Three servo motors at a robot's elbow each drive one wrist shaft through a spur gear, and this part is the driver on all three. It sits on a 16 mm motor shaft with a 5 mm key, in one of three axial places 14 mm long. Its mates have module 2, 20° teeth, 12 mm wide: 63 teeth at 100 mm centre distance, or 49 at 86 mm. The motor goes in through an 80 mm bore with the part already mounted. Expect 16 N m at peak, speeds near 5,800 rpm and a greased, closed room. Yearly quantity: 1,200.

Both centre distances give the same answer: 100 - 63 = 37 and 86 - 49 = 37 teeth at module 2. One pinion therefore serves all three motors. Its tip diameter is 78 mm, which passes the 80 mm bore with 1 mm all round.

It fills its 14 mm place and so overlaps the 12 mm mates by 1 mm at each side, which absorbs axial error.

At 16 N m the tooth force is 16 / 0.037 = 430 N, and root bending is only about 46 MPa. Wear at speed matters more, so the gear is 16MnCr5, turned, hobbed and case-hardened. The bore, 16.02 mm, and one face are ground afterwards to run true.

The teeth are cut 0.12 mm thin to leave play after the quench. Their flanks are polished in a barrel and not ground; at 22 m/s on the pitch circle that will be audible.

The model, in build123d:

```python
"""Wrist pinion."""

from dataclasses import dataclass
from math import acos, cos, degrees, dist, pi, radians, sin, tan
from build123d import *

def polar(r, angle, at=(0, 0)):
    return at[0] + r * cos(radians(angle)), at[1] + r * sin(radians(angle))


ADD = Mode.ADD
CUT = Mode.SUBTRACT
WAY = {"X": Vector(1, 0, 0), "Y": Vector(0, 1, 0), "Z": Vector(0, 0, 1)}
KEYS = {12: (4, 4, 2.5, 1.8), 16: (5, 5, 3, 2.3), 24: (8, 7, 4, 3.3), 25: (5, 3, 1.9, 1.2), 35: (10, 8, 5, 3.3), 40: (5, 3, 1.9, 1.2)}


def spot(axis, h, at=(0, 0)):
    """The point at h along an axis; at gives the other two coordinates in the order x, y, z."""
    return Vector({"X": (h, *at), "Y": (at[0], h, at[1]), "Z": (*at, h)}[axis])


def seat(axis, h, at=(0, 0), way=1, turn=0):
    """Stands a piece that is drawn along z on that point."""
    return Plane(spot(axis, h, at), spot(axis, 0, polar(1, turn)), WAY[axis] * way).location


def ring(d, count, first=0, at=(0, 0)):
    return [polar(d / 2, first + 360 * k / count, at) for k in range(count)]


def rect(u0, u1, v0, v1):
    return [(u0, v0), (u1, v0), (u1, v1), (u0, v1)]


def push(axis, sketch, a, b, mode=ADD):
    extrude(seat(axis, min(a, b), way=-1 if axis == "Y" else 1) * sketch, abs(b - a), dir=WAY[axis], mode=mode)


def prism(axis, points, a, b, r=0, mode=ADD):
    with BuildSketch() as outline:
        Polygon(*points, align=None)
        if r:
            fillet(outline.vertices(), r)
    push(axis, outline.sketch, a, b, mode)


def spun(axis, profile, at=(0, 0), r=0, mode=ADD):
    """Revolves a half section of (radius, place along the axis), its corners rounded by r."""
    with BuildSketch(Plane(spot(axis, 0, at), spot(axis, 0, (1, 0)), spot(axis, 0, (1, 0)).cross(WAY[axis]))) as section:
        Polygon(*profile, align=None)
        if r:
            fillet([v for v in section.vertices() if v.X > r], r)
    revolve(section.sketch, Axis(spot(axis, 0, at), WAY[axis]), mode=mode)


def stepped(outside, inside=0, edge=0.5):
    """Half section of a turned piece. Each side reads place, diameter, place ... (a pair of diameters is a cone); outer corners and mouths get a lead-in chamfer."""
    def side(row):
        ends = [(d if isinstance(d, tuple) else (d, d), (a, b)) for a, d, b in zip(row[::2], row[1::2], row[2::2])]
        return list(dict.fromkeys((d / 2, h) for ds, hs in ends for d, h in zip(ds, hs)))

    corners = side(outside) + side(inside if isinstance(inside, tuple) else (outside[0], inside, outside[-1]))[::-1]
    profile = []
    for p, q, s in zip(corners[-1:] + corners, corners, corners[1:] + corners):
        back, on = dist(p, q), dist(q, s)
        square = ((q[0] - p[0]) * (s[1] - q[1]) - (q[1] - p[1]) * (s[0] - q[0])) / back / on > 0.99
        if edge and square and q[0] and min(back, on) > 2.2 * edge and (q in side(outside) or q[1] in (outside[0], outside[-1])):
            profile += [tuple(u + (v - u) * edge / far for u, v in zip(q, to)) for to, far in ((p, back), (s, on))]
        else:
            profile.append(q)
    return profile


def drill(bores):
    def cutter(hole, d, depth):
        return Solid.make_cylinder(d / 2, depth, Plane(hole.at, z_dir=hole.along))

    for cutters in ([cutter(h, h.d, h.depth) for h in bores if h.kind != "flat"],
                    [cutter(h, h.d, h.depth) for h in bores if h.kind == "flat"],
                    [cutter(h, *h.core) for h in bores if h.kind == "tap" and not h.through]):
        if cutters:
            add(cutters, mode=CUT)


def hub_keyway(shaft, a, b, axis="Z"):
    width, _, _, depth = KEYS[shaft]
    prism(axis, rect(0, shaft / 2 + depth, -width / 2, width / 2), a, b, mode=CUT)


BACKLASH = 0.12


def half_gap(module, teeth, r):
    """Half the angle of a tooth gap at radius r."""
    pitch, angle = module * teeth / 2, radians(20)
    roll = acos(min(1, pitch * cos(angle) / r))
    return pi / 2 / teeth + BACKLASH / 2 / pitch - (tan(angle) - angle) + tan(roll) - roll


def cut_teeth(module, teeth, a, b):
    """Spur teeth about z, with a tooth on +x."""
    pitch = module * teeth / 2
    root, tip = pitch - 1.25 * module, pitch + 1.05 * module
    start = max(root, pitch * cos(radians(20)))
    flank = [polar(r, degrees(half_gap(module, teeth, r))) for r in (root, start, (start + tip) / 2, tip)]
    other = [(x, -y) for x, y in flank]
    with BuildSketch() as gap:
        with BuildLine():
            Polyline(*dict.fromkeys([flank[1], flank[0], other[0], other[1]]))
            ThreePointArc(*other[1:])
            Polyline(other[3], (tip + module, 0), flank[3])
            ThreePointArc(*flank[1:])
        make_face()
    push("Z", Sketch([Rot(0, 0, 360 * (k + 0.5) / teeth) * gap.face() for k in range(teeth)]), a, b, CUT)


@dataclass
class Spur:
    module: float
    teeth: int
    face: tuple
    profile: list
    shaft: int = 0
    bores: tuple = ()


@dataclass
class Servo:
    name: str
    kg: float
    side: int
    length: int
    flange: int
    foot: int
    pilot: float
    circle: int
    screw: int
    shaft: int
    collar: int
    reach: int
    end_screw: int
    dome: int

    def spots(self, at=(0, 0)):
        return ring(self.circle, 4, 45, at)

    @property
    def seal(self):
        """Bore of the O-ring round the pilot."""
        return round(self.pilot) + 2


SERVO = "AC servo motor 400 V {} kW, {} N m at standstill, {} rpm at most, with shaft seal, 24 V brake and absolute encoder"
SMALL = Servo(SERVO.format(2, 6.4, 6000), 5.9, 88, 146, 92, 10, 80, 100, 6, 16, 20, 61, 6, 18)
WRIST_MODULE, PINION_TEETH, PINION_WIDTH = 2, 37, 14


def tip_d(teeth, module=WRIST_MODULE):
    return module * (teeth + 2)


WRIST_PINION = Spur(WRIST_MODULE, PINION_TEETH, (0, PINION_WIDTH), stepped((0, tip_d(PINION_TEETH), PINION_WIDTH), SMALL.shaft + 0.02), SMALL.shaft)
gear = WRIST_PINION

with BuildPart() as piece:
    spun("Z", gear.profile)
    cut_teeth(gear.module, gear.teeth, *gear.face)
    if gear.shaft:
        hub_keyway(gear.shaft, min(h for _, h in gear.profile), max(h for _, h in gear.profile))
    drill(gear.bores)

result = piece.part
```
